A robotic mower's electronics sit in a tub closed by a lid. This part seals the joint against hose jets (IP66).

Datum: x from the middle, y rearward from the front axle, z up from the lawn, in mm.

- The tub's rim is 2.8 wide. Its outer edge runs, on each side, through (30,-171,150) (62,-163,150) (88,-139,150) (105,-98,151) (121,-36,152) (139,42,154) (154,130,161) (162,210,175) (163,280,193) (162,345,220) (158,392,235) (148,416,236) (128,426,236) (100,427,236) (70,427,236) (35,427,236), and closes across the middle.
- The lid's tongue, also 2.8 wide, ends 5 above the rim.
- Fourteen lid screws supply the closing force.
- It must stay put while the lid is lowered.
- Inside the nose, screw heads begin 6 below the rim.
- 3,000 a year.

The rim climbs 86 mm from nose to tail, so a gasket cut from flat sheet would buckle or stretch along it. I mould the whole ring to its path in closed-cell sponge rubber, with no joint to leak.

Over the rim the section is 7 mm thick in a 5 mm gap. Rim and tongue each sink in by 1 mm, a squeeze of 29%, which leaves room for some warp in two large covers. The ring is about 1.65 m long. At an estimated 0.05 MPa on a 2.8 mm strip it pushes back with some 230 N, or 17 N a screw. That is still to be tested.

A flat strip could slide off so narrow a rim. The section is therefore an angle: a leg 3.4 mm thick hangs inside the rim to 4.5 mm below its top, and locates the ring by hand before the lid comes down. It stays clear of the screw heads in the nose. Outside, the sponge overhangs the rim by 1.3 mm.

The part in CadQuery (millimetres):

```python
"""Lid gasket."""

import math
import cadquery as cq

SEAL = [(30, -171, 150), (62, -163, 150), (88, -139, 150), (105, -98, 151), (121, -36, 152), (139, 42, 154), (154, 130, 161), (162, 210, 175), (163, 280, 193), (162, 345, 220), (158, 392, 235),
        (148, 416, 236), (128, 426, 236), (100, 427, 236), (70, 427, 236), (35, 427, 236)]
SEAL_W, GASKET_H, SQUEEZE, GASKET_LIP, GASKET_GRIP, GASKET_LEG = 2.8, 5, 1, 1.3, 4.5, 3.6


def slopes(points):
    """The way of a rail at each of its points, shortened where their steps are uneven."""
    steps = [b - a for a, b in zip(points, points[1:])]
    run = lambda v: math.hypot(v.x, v.y)
    means = [(a * (1 / run(a)) + b * (1 / run(b)), 2 * run(a) * run(b) / (run(a) + run(b))) for a, b in zip(steps, steps[1:])]
    inner = [way * (length / run(way)) for way, length in means]
    return [steps[0], *inner, steps[-1]]


def spline(points, ways):
    return cq.Edge.makeSpline(points, tangents=ways, parameters=[float(k) for k in range(len(points))], scale=False)


def flipped(p):
    return cq.Vector(-p.x, p.y, p.z)


def ring_ways(rail):
    points = [cq.Vector(*p) for p in rail]
    return slopes([flipped(points[0]), *points, flipped(points[-1])])[1:-1]


def moved(rail, out=0, up=0):
    """A half outline moved outward and up."""
    normals = [cq.Vector(w.y, -w.x, 0).normalized() for w in ring_ways(rail)]
    return [(p[0] + n.x * out, p[1] + n.y * out, p[2] + up) for p, n in zip(rail, normals)]


def hull(rails):
    """A closed ring through half outlines, returning to its first."""
    def loop(rail):
        left, ways = [cq.Vector(*p) for p in rail], ring_ways(rail)
        right = [flipped(p) for p in left]
        return [spline(left, ways), spline(right, [flipped(w) for w in ways]), cq.Edge.makeLine(left[0], right[0]), cq.Edge.makeLine(left[-1], right[-1])]

    loops = [loop(rail) for rail in rails]
    faces = [cq.Face.makeRuledSurface(a, b) for one, other in zip(loops, loops[1:] + loops[:1]) for a, b in zip(one, other)]
    return cq.Solid.makeSolid(cq.Shell.makeShell(faces))


def make_lid_gasket():
    # an angle of closed-cell sponge, whose leg locates it inside the rim of the tub; the rim and the lid's tongue each sink into it by SQUEEZE
    top, back = GASKET_H + SQUEEZE, -SEAL_W - GASKET_LEG
    angle = [(GASKET_LIP, -SQUEEZE), (-SEAL_W, -SQUEEZE), (-SEAL_W - 0.2, -GASKET_GRIP), (back, -GASKET_GRIP), (back + 0.4, top), (GASKET_LIP - 0.3, top)]
    return cq.Workplane(obj=hull([moved(SEAL, *corner) for corner in angle]))


result = make_lid_gasket()
```
